Needed: a spring that holds a small gear shaft down in two open seats and gives it a steady drag, about 10 N on each side.

It lies between the shaft and a flat steel cover. Take the cover's inner face above the shaft's middle as the datum. The shaft runs parallel to the cover. Its two 6 mm journals have their tops 4.2 mm from the cover and can be pressed anywhere from 14 to 19.5 mm either side of the middle. Between them, over 5 mm each way, a gear comes up to 1.8 mm from the cover and must not be touched.

The pocket is 39.6 mm long along the shaft and 16.6 mm wide. The shaft turns under the spring for years, in damp air. One per product, 30,000 a year.

One strip can press both journals. Its middle lies flat against the cover, 10 mm long and 1.4 mm clear of the gear; two arms slope down to flat ends that rest on the journals.

I use stainless spring steel, 0.4 mm thick and 16 mm wide. The shape shown is the fitted one; free, each arm is bent 5 degrees further, which moves its end 14.5 × tan 5° = 1.27 mm. Pushing that back takes about 10 N, because the middle bows too and gives about half of it.

The highest stress is beside the 4 mm hole in the middle: 10 × 14.5 = 145 Nmm on 12 mm of remaining width gives about 450 MPa, well within hard-rolled strip. The hole serves as pilot in the progressive die. Bends have an inside radius of 1.6 mm, four times the thickness, so the hard strip does not crack.

The part in OpenSCAD (millimetres):

```openscad
// Leaf spring, drawn upside down: z = 0 is the cover's inner face, and z runs towards the shaft.

$fn = 96;

LEAF_T = 0.4;
LEAF_W = 16;
LEAF_R = 1.6;
LEAF_PATH = [[-19.5, 3.8], [-14, 3.8], [-5, 0], [5, 0], [14, 3.8], [19.5, 3.8]];

eps = 0.01;

// Arc of radius r that rounds the corner p between a and b
function fillet(a, p, b, r, steps = 8) =
    let (
        u = (a - p) / norm(a - p),
        w = (b - p) / norm(b - p),
        half = acos(u * w) / 2,
        centre = p + (u + w) / norm(u + w) * r / sin(half),
        first = p + u * r / tan(half) - centre,
        start = atan2(first[1], first[0]),
        turn = sign(cross(p - a, b - p)) * (180 - 2 * half)
    )
    [for (i = [0 : steps])
        let (angle = start + turn * i / steps)
        centre + r * [cos(angle), sin(angle)]];

// Open path with its bends rounded, one radius per bend
function rounded(path, radii) = [
    path[0],
    for (i = [1 : len(path) - 2])
        each fillet(path[i - 1], path[i], path[i + 1], radii[i - 1]),
    path[len(path) - 1]
];

function reversed(points) = [for (i = [len(points) - 1 : -1 : 0]) points[i]];

module leaf_profile() {
    // The bends' corners shift sideways to keep the sloped legs LEAF_T thick
    shift = LEAF_T / 2 * tan(atan2(3.8, 14 - 5) / 2);
    last = len(LEAF_PATH) - 1;
    lower = [for (i = [0 : last])
        let (p = LEAF_PATH[i], s = i == 0 || i == last ? 0 : shift)
        [p[0] + sign(p[0]) * s, p[1]]];
    upper = [for (i = [0 : last])
        let (p = LEAF_PATH[i], s = i == 0 || i == last ? 0 : shift)
        [p[0] - sign(p[0]) * s, p[1] + LEAF_T]];

    // Inside of the bends, then the outside
    inside = LEAF_R;
    outside = LEAF_R + LEAF_T;

    polygon(concat(
        rounded(lower, [inside, outside, outside, inside]),
        reversed(rounded(upper, [outside, inside, inside, outside]))
    ));
}

module leaf_spring() {
    difference() {
        rotate([90, 0, 0])
            linear_extrude(height = LEAF_W, center = true)
                leaf_profile();

        translate([0, 0, -eps])
            cylinder(h = 1 + eps, d = 4);
    }
}

leaf_spring();
```
